- Lifts one corner of a quadcopter; turns anticlockwise seen from above.
- Must give 11 N at 9,000 rpm from a motor with 0.2 N m.
- Permanently joined to a metal hub nut. Datum: the nut's bottom face. Its knurled body is 9.2 mm across up to z = 10.4, under a hexagon cap 10 mm across flats, 11 mm over its turned corners, ending at z = 11.4.
- The motor's bell, 27.8 mm across, ends 0.8 mm below the datum.
- The next rotor's axis is 334 mm away; keep 50 mm between the two discs.
- Outdoors, dry, 0 to 35 °C.
- 600 a year, and spares.

Thrust grows with the fourth power of diameter. With a thrust coefficient of about 0.1, a 254 mm propeller gives 0.1 x 1.225 x 150² x 0.254⁴ = 11.5 N at 9,000 rpm, and it leaves 80 mm to the next disc. The pitch is 112 to 130 mm over the outer part of the blade, from 80 mm radius to the tip.

Glass-filled nylon is moulded round the nut, so the knurl carries the torque and the cap sits flush in the top. The hub is 15 mm across and starts 4.2 mm above the datum, clear of the bell.

Each blade weighs about 5.3 g, centred 55 mm out, and pulls with 260 N at full speed. Over 27 mm² at the root that is 10 MPa, and bending adds about 50. The blade is therefore 3 mm thick there and thins to 1.1 mm at the tip. The chord is widest, 31 mm, at 27 mm radius. Edges stay 0.8 mm thick so that the melt fills them.

The model, in CadQuery:

```python
"""Propeller CCW. The brief's datum, the nut's bottom face, lies at z = 32.8 here."""

import cadquery as cq

COLLAR_TOP = 32.8
PROP_R, HUB_D, HUB_Z, HUB_TOP, EDGE = 127, 15, 37, 44.2, 0.8
NUT_D = 9.2
NUT_CAP_D = 11
NUT_FLATS = 10
NUT_CAP_T = 1
BLADE = [(4, 5.5, 41.2, -4.5, 39.2, 3.2), (9, 6.2, 41.6, -5.5, 38.4, 3.0), (14, 8, 42.1, -9.5, 36.8, 2.7), (20, 10, 42.5, -13, 35.4, 2.5), (27, 11.5, 42.7, -18.5, 33.5, 2.4),
         (33, 11.8, 42.7, -17.8, 33.9, 2.3), (42, 11.2, 42.7, -16.6, 34.7, 2.2), (80, 8.2, 42.6, -11.6, 38, 1.7), (124, 4.6, 42.5, -5.8, 41, 1.2), (PROP_R, 2.8, 42.3, -4.6, 41.2, 1.1)]
AEROFOIL = [(0, 0, 0), (0.08, 0.6, 0.3), (0.3, 1, 0.9), (0.55, 0.8, 1), (0.8, 0.4, 0.6), (1, 0, 0)]  # share of the chord, of the thickness, of the camber
CAMBER = 0.035


def nut_blank():
    """The nut's outside: a round body, and a hexagon cap whose corners are turned off."""
    cap_plane = cq.Workplane("XY", origin=(0, 0, HUB_TOP - NUT_CAP_T))
    cap = (
        cap_plane.polygon(6, NUT_FLATS, circumscribed=True).extrude(NUT_CAP_T)
        .rotate((0, 0, 0), (0, 0, 1), 30)
        .intersect(cap_plane.circle(NUT_CAP_D / 2).extrude(NUT_CAP_T))
    )
    body = (
        cq.Workplane("XY", origin=(0, 0, COLLAR_TOP))
        .circle(NUT_D / 2)
        .extrude(HUB_TOP - NUT_CAP_T - COLLAR_TOP)
    )
    return body.union(cap)


def blade_line(row, face):
    """Points (y, z) from the leading to the trailing edge: face 1 is the top, -1 the underside, 0 the camber line."""
    _, y0, z0, y1, z1, thick = row
    return [(y0 + (y1 - y0) * s, z0 + (z1 - z0) * s + CAMBER * (y0 - y1) * arch + face * (EDGE + (thick - EDGE) * full) / 2) for s, full, arch in AEROFOIL]


def blade_section(row):
    top, under = blade_line(row, 1), blade_line(row, -1)
    return (
        cq.Workplane("YZ", origin=(row[0], 0, 0))
        .spline(top)
        .lineTo(*under[-1])
        .spline(under[-2::-1], includeCurrent=True)
        .close()
        .val()
    )


blade = cq.Workplane(obj=cq.Solid.makeLoft([blade_section(row) for row in BLADE], True))

hub = (
    cq.Workplane("XZ")
    .polyline([(0, HUB_Z), (HUB_D / 2 - 0.2, HUB_Z), (HUB_D / 2, (HUB_Z + HUB_TOP) / 2), (HUB_D / 2 - 0.2, HUB_TOP), (0, HUB_TOP)])
    .close()
    .revolve(360, (0, 0, 0), (0, 1, 0))
    .faces("<Z").edges().fillet(0.8)
    .faces(">Z").edges().fillet(0.5)
)

propeller = (
    hub
    .union(blade)
    .union(blade.rotate((0, 0, 0), (0, 0, 1), 180))
    .cut(nut_blank())
)

result = propeller
```
